- Turning shoulder of a 210 kg robot; 2,000 yearly.
- Datum: slewing axis at foot level; x forward, y left, z up, mm.
- Slewing gear below, z 380: Ø420, 24 M12 on Ø450; Ø130 seal at z 462; cables rise centrally.
- Motors, Ø180, four M12 on Ø215: (−157, −57, 469) shaft down; (350, 215, 675) shaft right.
- Shoulder gear (350, −60, 675), facing right: Ø340, 24 M12 on Ø370; 15 kNm peak.
- Both gears run in oil.
- Cylinder pin, rightward: Ø50 at (−440, −224, 630); 36 kN, 41 outboard.
- Arm's Ø44 stop pin, 228 from shoulder axis, sweeps −123° to 12° from forward; 32 mm buffers, M10.
- Electronics box (−352, −60, 704): M6 at ±42, ±44.
- Gauges: M20 × 1.5 (−41, 295, 411); M12 × 1.5 (289, 4, 901).
- Cable-clamp centres: (8, 0, 675), (−300, 144, 590), (−385, −50, 443), (0, −375, 415); stems 135, 60, 60, 135.

Two gears at right angles, two motors and a cylinder must hold their places on one body that also keeps oil in. I make it a cored sand casting in ductile iron, cast on its side. A welded box would need many seams round the oil.

- A ring below and a drum at the right hold the gears. Each bore has a 2 mm lead-in for the O-ring on the gear's case.
- A well open at the top and side takes the slewing motor and lets the cables out of the centre. Two of the motor's M12 holes break through the 22 mm roof of the gear room, so its screws must go in with thread sealant.
- The tail holds the cylinder's pin in a bore 72 mm deep. Only the outer 56 mm close all round it, as the tail's hollow opens the front of the rest. On those 56 mm alone the pin presses with 13 MPa from the pull and 95 from its tilt, 108 in all, which ductile iron bears. The pin sees 36 kN × 41 mm = 1.5 kNm, or 120 MPa at Ø50.
- The buffers stand on cast lugs, the front one backed by a horn from the drum.
- The drum's drain leaves from its lowest point through the underside.
- A lifting eye is cast in.

The main faces carry 3 mm of stock and are milled, with the holes drilled in a jig.

The model, in build123d:

```python
"""Column."""

import math
from collections import namedtuple
from functools import cache
from build123d import *

SHOULDER_X, SHOULDER_Z = 350, 675
RANGE = {"A1": (-185, 185), "A2": (-140, -5), "A3": (-120, 155), "A4": (-350, 350), "A5": (-125, 125), "A6": (-350, 350)}
ZEROING = {"A1": 43, "A2": -105, "A3": 20, "A4": 0, "A5": 0, "A6": 0}  # each gauge pin then stands over its notch
X, Y, Z = Vector(1, 0, 0), Vector(0, 1, 0), Vector(0, 0, 1)
HOME, OVER = Location(), Rot(180, 0, 0)
DRAFT = math.tan(math.radians(1.5))
STOCK = 3  # left on cast faces that are machined
PITCH = {3: 0.5, 4: 0.7, 5: 0.8, 6: 1, 8: 1.25, 10: 1.5, 12: 1.75, 16: 2, 20: 2.5, 24: 3}


def seat(at, z, x=None):
    """A place at a point, with its z and x along two directions."""
    z = Vector(z).normalized()
    x = Vector(x) if x is not None else X if abs(z.X) < 0.9 else Y
    return Location(Plane(Vector(at), x_dir=x - z * x.dot(z), z_dir=z))


def point(place, *at):
    return (place * Pos(*(at or (0, 0, 0)))).position


def up(place, z):
    return place * Pos(0, 0, z)


def ring(place, circle, count, start=0, z=0):
    """Places on a bolt circle."""
    return [place * Rot(0, 0, start + 360 * k / count) * Pos(circle / 2, 0, z) for k in range(count)]


def polar(radius, angle):
    return radius * math.cos(math.radians(angle)), radius * math.sin(math.radians(angle))


SIDE = seat((0, 0, 0), -Y)  # sketches in side view: x forward, y up, z to the right


def corners(points):
    """Lines (a, b) and arcs (a, middle, b) round a polygon whose corners are (x, y) or (x, y, radius)."""
    spots, bends = [Vector(*p[:2]) for p in points], []
    for k, p in enumerate(spots):
        radius = points[k][2] if len(points[k]) > 2 else 0
        a, b = (spots[k - 1] - p).normalized(), (spots[(k + 1) % len(spots)] - p).normalized()
        half = math.radians(a.get_angle(b)) / 2
        run = radius / math.tan(half)
        bends.append((p + a * run, p + (a + b).normalized() * (radius / math.sin(half) - radius), p + b * run) if radius else (p,))
    return linked(bends)


def belt(circles, inset=0):
    """Lines and arcs of a belt laid anticlockwise round circles (x, y, radius); it passes inside those of negative radius."""
    wheels, normals = [(Vector(x, y), r - inset) for x, y, r in circles], []
    for (a, ra), (b, rb) in zip(wheels, wheels[1:] + wheels[:1]):
        normals.append(math.degrees(math.atan2((b - a).Y, (b - a).X) - math.acos((ra - rb) / (b - a).length)))
    bends = []
    for k, (centre, r) in enumerate(wheels):
        turn = (normals[k] - normals[k - 1]) % (360 if r > 0 else -360)
        bends.append(tuple(centre + Vector(*polar(r, normals[k - 1] + turn * f)) for f in (0, 0.5, 1)))
    return linked(bends)


def linked(bends):
    path = []
    for bend, following in zip(bends, bends[1:] + bends[:1]):
        path += [bend] * (len(bend) == 3) + [(bend[-1], following[0])] * ((bend[-1] - following[0]).length > 1e-6)
    return path


def wire(path):
    return Wire([Edge.make_line(*s) if len(s) == 2 else Edge.make_three_point_arc(*s) for s in path])


def sketch(path, place=HOME):
    return Face(wire(path)).moved(place)


def oblong(x0, x1, y0, y1, radius=0):
    return corners([(x0, y0, radius), (x1, y0, radius), (x1, y1, radius), (x0, y1, radius)])


def half_section(profile):
    """The section of a round piece from points (diameter, z) or (diameter, z, radius)."""
    return sketch(corners([(p[0] / 2, *p[1:]) for p in profile]), SIDE)


def turned(profile, place=HOME):
    return Solid.revolve(half_section(profile), 360, Axis.Z).moved(place)


def rod(d, z0, z1, place=HOME):
    return Solid.make_cylinder(d / 2, z1 - z0).moved(up(place, z0))


def prism(path, z0, z1, place=HOME):
    return Solid.extrude(sketch(path), (0, 0, z1 - z0)).moved(up(place, z0))


def drafted(circles, z0, z1, place=HOME, parting=0):
    """A belt outline from z0 to z1, which narrows by the draft away from the parting."""
    levels = [z0, parting, z1] if z0 < parting < z1 else [z0, z1]
    return Solid.make_loft([wire(belt(circles, abs(z - parting) * DRAFT)).moved(Pos(0, 0, z)) for z in levels], ruled=True).moved(place)


def pad(x0, x1, y0, y1, r):
    return [(x0 + r, y0 + r, r), (x1 - r, y0 + r, r), (x1 - r, y1 - r, r), (x0 + r, y1 - r, r)]


def blend(rows, spans, s):
    rates = [[(v - u) / h for u, v in zip(a, b)] for a, b, h in zip(rows, rows[1:], spans)]
    slopes = [rates[0], *([2 * p * q / (p + q) if p * q > 0 else 0 for p, q in zip(a, b)] for a, b in zip(rates, rates[1:])), rates[-1]]
    k = 0
    while k < len(spans) - 1 and s > spans[k]:
        s, k = s - spans[k], k + 1
    t, h = s / spans[k], spans[k]
    return [(1 + 2 * t) * (1 - t) ** 2 * a + t * (1 - t) ** 2 * h * p + t * t * (3 - 2 * t) * b + t * t * (t - 1) * h * q
            for a, b, p, q in zip(rows[k], rows[k + 1], slopes[k], slopes[k + 1])]


def section(x, y0, y1, z0, z1, r0, r1):
    """A rounded outline across x, with corners r0 at y0 and r1 at y1; it leans in by the draft from the parting z = 0."""
    edges = []
    for z in (z1, z0):
        inner = []
        for y, r, inward in ((y1, r1, -1), (y0, r0, 1))[:: 1 if z > 0 else -1]:
            foot, corner = Vector(x, y, 0), Vector(x, y + inward * DRAFT * abs(z), z)
            a, b = corner + (foot - corner) * min(r / abs(z), 0.97), corner + Y * inward * min(r, 0.47 * (y1 - y0))
            inner.append(b)
            edges += [Edge.make_line(foot, a), Edge.make_bezier(a, a + (corner - a) * 0.55, b + (corner - b) * 0.55, b)] if len(inner) == 1 else [
                Edge.make_line(*inner), Edge.make_bezier(b, b + (corner - b) * 0.55, a + (corner - a) * 0.55, a), Edge.make_line(a, foot)]
    return Wire(edges)


def body(rows, place=HOME, count=24):
    """A smooth solid along x through rows (x, y0, y1, z0, z1, r0, r1)."""
    spans = [math.hypot(b[0] - a[0], max(abs(v - u) for u, v in zip(a[1:5], b[1:5]))) for a, b in zip(rows, rows[1:])]
    return Solid.make_loft([section(*blend(rows, spans, k * sum(spans) / (count - 1))) for k in range(count)]).moved(place)


Hole = namedtuple("Hole", "place d depth kind pitch through")
Seat = namedtuple("Seat", "place d floor cored top lead", defaults=[0])
LEAD, RING_LEAD = 0.7, 2  # of pilots and bearing seats, and of bores that an O-ring is pushed into


def drilled(places, d, depth, through=True):
    return [Hole(p, d, depth, "drill", 0, through) for p in places]


def tapped(places, m, depth, through=False, pitch=None):
    return [Hole(p, m, depth, "tap", pitch or PITCH[m], through) for p in places]


def drill_size(hole):
    """Diameter and full depth of the drilled hole."""
    if hole.kind == "tap":
        return round(hole.d - hole.pitch + 0.01, 1), hole.depth + (0 if hole.through else 4.5 * hole.pitch)
    if hole.kind == "ream":
        return hole.d - (0.2 if hole.d < 13 else 0.5), hole.depth + (0.5 if hole.d < 13 and not hole.through else 0)
    return hole.d, hole.depth


def hole_shapes(holes):
    shapes = []
    for hole in holes:
        core, deep = drill_size(hole)
        end = [(0, hole.depth)] if hole.through else [(core, z) for z in sorted({hole.depth, deep}) if hole.kind != "drill"] + [(0, deep + 0.3 * core)]
        shapes.append(turned([(0, 0.2), (hole.d, 0.2), (hole.d, -hole.depth), *((d, -z) for d, z in end)], hole.place))
    return shapes


def cut(*shapes):
    add(list(shapes), mode=Mode.SUBTRACT, clean=False)


def machine(setups, holes):
    """Mills a casting's seats and drills its holes."""
    for seats in setups:
        for s in seats:
            mouth = [(s.d, s.top - s.lead), (s.d + 2 * (s.lead + 1) * math.tan(math.radians(30)), s.top + 1)] if s.lead else [(s.d, s.top + 1)]
            cut(turned([(0, s.floor), (s.d, s.floor), *mouth, (0, s.top + 1)], s.place))
    cut(*hole_shapes(holes))


Gear = namedtuple("Gear", "module teeth z0 z1")
STOP_HEAD = 44
BUFFER_L = 32
Stop = namedtuple("Stop", "lug buffer")


def end_stops(centre, radius, angles, level, length):
    """The lugs' outlines in side view, and the buffers' places at a level to the right, for a pin that swings between two angles."""
    stops = []
    for angle, s in zip(sorted(angles), (-1, 1)):
        face = Pos(*centre, 0) * Rot(0, 0, angle + s / 2) * Pos(radius, s * (STOP_HEAD / 2 + BUFFER_L), level)
        lug = [(*tuple(point(face, x, y, 0))[:2], r) for x, y, r in pad(-24, 24, *sorted((-s * level * DRAFT, s * length)), 6)]
        stops.append(Stop(lug, SIDE * face * seat((0, 0, 0), (0, -s, DRAFT))))
    return stops


Holder = namedtuple("Holder", "bore width reach m tilt")
SINK, STUDS = 1, {5: 8, 8: 11, 10: 13, 12: 16}  # under the face: the cone's rim, and the stud's end


def holder_holes(holders):
    mouths = [([up(place, 3 - kind.reach)], kind.m) for kind, place in holders.values()]
    return [h for mouth, m in mouths for h in drilled(mouth, round(1.6 * m), 3 + SINK, False) + tapped(mouth, m, STUDS[m] + 4)]


CONDUIT_D = 46.5
SHORT_HOLDER, LONG_HOLDER = Holder(CONDUIT_D, 24, 60, 10, 0), Holder(CONDUIT_D, 24, 135, 12, 0)
Reducer = namedtuple("Reducer", "flange_d body_d out_d back flange front bolts out_bolts bore ratio kg rated face_ring")
REDUCERS = {
    "A1": Reducer(480, 420, 396, 12, 80, 110, (450, 24, 12), (300, 16, 16), 136, 49, 105, 4900, 160),
    "A2": Reducer(400, 340, 310, 70, 30, 65, (370, 24, 12), (210, 16, 20), 60, 235, 88, 7000, 90),
    "A3": Reducer(322, 282, 250, 50, 25, 55, (303, 24, 10), (150, 12, 16), 60, 235, 46, 5000, 190),
    "A4": Reducer(236, 196, 172, 30, 37, 71, (216, 16, 10), (148, 10, 10), 44, 51, 20, 1400, 105),
    "A5": Reducer(236, 196, 172, 30, 37, 71, (216, 16, 10), (136, 10, 10), 44, 51, 20, 1400, 156),
    "A6": Reducer(204, 168, 146, 20, 26, 46, (186, 16, 8), (104, 12, 10), 30, 121, 10, 800, 55),
}


def case_bolts(axis, place=HOME, z=0):
    circle, count, _ = REDUCERS[axis].bolts
    return ring(place, circle, count, 180 / count, z)


Motor = namedtuple("Motor", "side length flange spigot circle m shaft shaft_l swivel kg newton_metres amps kw")
MOTORS = {
    "Main": Motor(190, 365, 18, 180, 215, 12, 32, 58, 90, 36, 36, 28, 7.2),
    "Elbow": Motor(190, 265, 18, 180, 215, 12, 32, 58, -90, 27, 27, 20, 5.5),
    "Wrist": Motor(126, 232, 14, 110, 130, 8, 20, 40, 40, 13, 11, 9, 2.6),
    "Flange": Motor(90, 190, 10, 80, 100, 6, 16, 23, None, 6, 7, 5.5, 1.6),
}


def motor_bolts(size, place=HOME, z=0):
    return ring(place, MOTORS[size].circle, 4, 45, z)


BASE_TOP = 270
A1_SEAT = seat((0, 0, BASE_TOP + REDUCERS["A1"].front), -Z)
POST_R, POST_AT = 298, 141  # the post with the notch of A1
PIVOT_X = -440
PIVOT_Z = 630
TAIL_D, TAIL_RIGHT, TAIL_LEFT = 138, -224, 85
A2_FACE_Y, A2_MOTOR_Y = -60, 215
A2_SEAT = seat((SHOULDER_X, A2_FACE_Y, SHOULDER_Z), -Y)
A2_MOTOR = seat((SHOULDER_X, A2_MOTOR_Y, SHOULDER_Z), -Y, Z)
CENTRE_GEAR, A1_PINION = Gear(2.5, 110, 0, 20), Gear(2.5, 24, 28.5, 58.5)
A1_MOTOR = seat((*polar(2.5 * (CENTRE_GEAR.teeth + A1_PINION.teeth) / 2, 200), 469), -Z, Y)
TAIL_SEAT = seat((PIVOT_X, TAIL_RIGHT, PIVOT_Z), -Y)
A2_STOP_R, A2_STOP_AT = 228, -38  # the link arm's pin
A2_STOPS = end_stops((SHOULDER_X, SHOULDER_Z), A2_STOP_R, [A2_STOP_AT - a - 90 for a in RANGE["A2"]], 100, 62)
RESOLVER_BOX = Pos(-352, -60, 704)
RESOLVER_SCREWS = [Pos(x, y, 0) for x in (-42, 42) for y in (-44, 44)]
LUG_Y = 316
A1_CARTRIDGE = Pos(*polar(POST_R, POST_AT - ZEROING["A1"]), 411)
A2_NOTCH_R, A2_LUG_Y = 234, 4
A2_LUG = Vector(SHOULDER_X, SHOULDER_Z) + Vector(*polar(A2_NOTCH_R, -ZEROING["A2"]))
A2_CARTRIDGE = seat((A2_LUG.X, A2_LUG_Y, A2_LUG.Y), Y)
A2_SUMP_Z = -95  # where the drum's oil room is widest
COLUMN_PLUGS = [seat((*polar(240, a), 424), (*polar(1, a), 0)) for a in (60, 120)] + [A2_SEAT * seat((*polar(207, 75), A2_SUMP_Z), (*polar(1, 75), 0))]
A2_DRAIN_L = 40  # from the lowest point of that room, square to the column's underside
A2_DRAIN = up(A2_SEAT * seat((0, -190, A2_SUMP_Z), (*polar(1, -65), 0)), A2_DRAIN_L)
COLUMN_ROWS = [(-462, 580, 680, -78, 188, 24, 16), (-420, 542, 692, -82, 192, 34, 16), (-350, 490, 692, -84, 194, 44, 16), (-250, 432, 690, -85, 195, 56, 16),
               (-170, 412, 700, -85, 195, 56, 16), (-70, 408, 720, -88, 192, 50, 18), (30, 408, 756, -98, 140, 40, 24), (130, 408, 826, -115, 57, 30, 36),
               (240, 408, 852, -125, 55, 40, 44), (350, 440, 850, -115, 55, 50, 50), (450, 505, 815, -95, 55, 50, 50), (515, 590, 750, -70, 52, 40, 40)]
WELL_ROWS = [(-276, 472, 790, -48, 162, 16, 20), (-250, 472, 790, -56, 170, 16, 20), (-60, 472, 800, -60, 168, 16, 20), (30, 472, 830, -70, 116, 16, 20), (100, 472, 870, -70, 50, 16, 20)]
MAST_HOLDER = {"mast": (LONG_HOLDER, seat((8, 0, SHOULDER_Z), -X, -Y))}  # over the hollow of A1
COLUMN_HOLDERS = {"side": (SHORT_HOLDER, seat((-300, 144, 590), Y, (0.6, 0, -0.8))),
                  "tail": (SHORT_HOLDER, seat((-385, -50, 442.7), (-0.56, 0, -0.83), (0.83, 0, -0.56))), "ring": (LONG_HOLDER, seat((0, -375, 415), -Y, -Z))}


@cache
def column_skin():
    with BuildPart() as part:
        add(body(COLUMN_ROWS, SIDE))
        revolve(half_section([(0, 377), (480, 377), (480, 438, 30), (410, 480, 80), (200, 505), (0, 510)]), Axis.Z)  # ring over the A1 reducer
        add(turned([(0, STOCK), (413, STOCK), (416, -60), (413, -125, 60), (290, -235, 40), (270, -275 - STOCK), (0, -275 - STOCK)], A2_SEAT))  # drum
        add(turned([(0, STOCK), (TAIL_D - 8, STOCK), (TAIL_D + 2, TAIL_RIGHT), (TAIL_D - 2, TAIL_RIGHT - TAIL_LEFT - 3, 18), (0, TAIL_RIGHT - TAIL_LEFT - 3)], TAIL_SEAT))
        add(drafted(pad(-425, -280, 660, RESOLVER_BOX.position.Z + 7, 12), -45, 160, SIDE))  # pad for the resolver box
        add(drafted([(150, 880, 42), (215, 800, 55)], -18, 50, SIDE))  # lifting eye
        middle = point(A2_STOPS[1].buffer, 0, 0, -36)
        within = (middle * 2 + A2_SEAT.position) / 3
        add(drafted([(middle.X, middle.Z, 22), (within.X, within.Z + 20, 50)], -10, -A2_FACE_Y - 2, SIDE))  # horn under the front stop
        for stop in A2_STOPS:
            add(drafted(stop.lug, -12, 118, SIDE))
        add(drafted([(A2_LUG.X, A2_LUG.Y, 20), (A2_LUG.X + 16, A2_LUG.Y - 60, 36)], -A2_LUG_Y, 58, SIDE))  # lug for the A2 cartridge
        add(drafted(pad(-70, -10, 374, 418, 12), -LUG_Y, -150, SIDE))  # lug for the A1 cartridge
    return part.solid()


@cache
def column_rooms():
    """Gear room, drum, motor well with its side opening, and the hollows in the tail and under the drum."""
    return [turned([(0, 330), (474, 350), (478, 377), (414, 377), (414, 447, 8), (122, 447), (122, 480), (0, 480)]),
            turned([(0, 70), (328, 70), (334, -60), (334, -74), (380, -84, 8), (378, -120, 40), (256, -228, 20), (172, -240), (168, -340), (0, -340)], A2_SEAT),
            body(WELL_ROWS, SIDE, 12), drafted(pad(-95, 70, 530, 850, 40), -150, 10, SIDE), rod(80, -12, 35, A1_MOTOR),
            drafted([(-372, 565, 26), (-270, 500, 26), (-270, 646, 26), (-425, 634, 37)], -62, 168, SIDE),
            turned([(0, 40), (42, 40), (42, -88), (98, -92, 12), (98, -290, 12), (0, -290)], TAIL_SEAT),
            drafted([(80, 495, 27), (200, 440, -26), (268, 448, 18), (300, 450, 16), (SHOULDER_X, SHOULDER_Z, -207), (162, 803, 12), (80, 740, 27)], -80, 38, SIDE),
            drafted([(150, 884, 17), (151, 883, 17)], -40, 75, SIDE)]


COLUMN_UNDER = [Seat(A1_SEAT, 484, 0, 410, STOCK), Seat(A1_SEAT, REDUCERS["A1"].body_d, -15, 412, 0, RING_LEAD), Seat(A1_SEAT, 130, -82, 120, -67, LEAD)]
COLUMN_ABOVE = [Seat(A1_MOTOR * OVER, MOTORS["Main"].spigot, -5, 76, 0, LEAD)]
COLUMN_GATE = Seat(Pos(150, -10, 917), 90, 0, 0, 5)  # the flat where the gate is milled off
MOTOR_PAD = oblong(-98, 98, -98, 98, 24)  # the flat under the A1 motor
COLUMN_RIGHT = [Seat(A2_SEAT, 418, 0, 326, STOCK), Seat(A2_SEAT, REDUCERS["A2"].body_d, -77, 329, 0, RING_LEAD),
                Seat(TAIL_SEAT, TAIL_D, 0, 40, STOCK), Seat(TAIL_SEAT, 50, -72, 40, 0, LEAD)]
COLUMN_LEFT = [Seat(A2_MOTOR * OVER, 280, 0, 166, STOCK), Seat(A2_MOTOR * OVER, MOTORS["Main"].spigot, -5, 168, 0, LEAD)]
COLUMN_HOLES = (tapped(case_bolts("A1", A1_SEAT), 12, 22) + tapped(case_bolts("A2", A2_SEAT), 12, 22) + tapped(motor_bolts("Main", A1_MOTOR * OVER), 12, 24)
                + tapped(motor_bolts("Main", A2_MOTOR * OVER), 12, 18) + tapped([RESOLVER_BOX * p for p in RESOLVER_SCREWS], 6, 12)
                + tapped([up(p, 1) for p in COLUMN_PLUGS], 16, 36, True, 1.5) + tapped([s.buffer for s in A2_STOPS], 10, 14) + holder_holes(MAST_HOLDER | COLUMN_HOLDERS)
                + tapped([A1_CARTRIDGE], 20, 31, True, 1.5) + drilled([A2_CARTRIDGE], 10.5, 63) + tapped([A2_CARTRIDGE], 12, 16, True, 1.5)
                + tapped([up(A2_DRAIN, 1)], 16, A2_DRAIN_L + 6, True, 1.5))
COLUMN_CLAMPS = drilled([A1_SEAT * Pos(*polar(226, a), STOCK) for a in (60, 75, 105, 225, 285, 315)], 9, 88)
CLAMP_SINKS = drilled([h.place for h in COLUMN_CLAMPS], 16, 15, False)
SIDE_CLAMPS = drilled([SIDE * Pos(-72, z, 196) for z in (590, 660)], 9, 32) + drilled([SIDE * Pos(186, 866, 52)], 9, 72)
RESOLVER_PAD = oblong(-80, 80, -112, 118, 12)

with BuildPart() as part:
    add(column_skin())
    for room in column_rooms():
        cut(room)
    cut(prism(MOTOR_PAD, 0, 16, A1_MOTOR * OVER), prism(RESOLVER_PAD, 0, 9, RESOLVER_BOX))
    machine([COLUMN_UNDER, [COLUMN_GATE], COLUMN_ABOVE, COLUMN_RIGHT, COLUMN_LEFT], COLUMN_HOLES + COLUMN_CLAMPS + SIDE_CLAMPS)
    cut(*hole_shapes(CLAMP_SINKS))

result = part.part
```
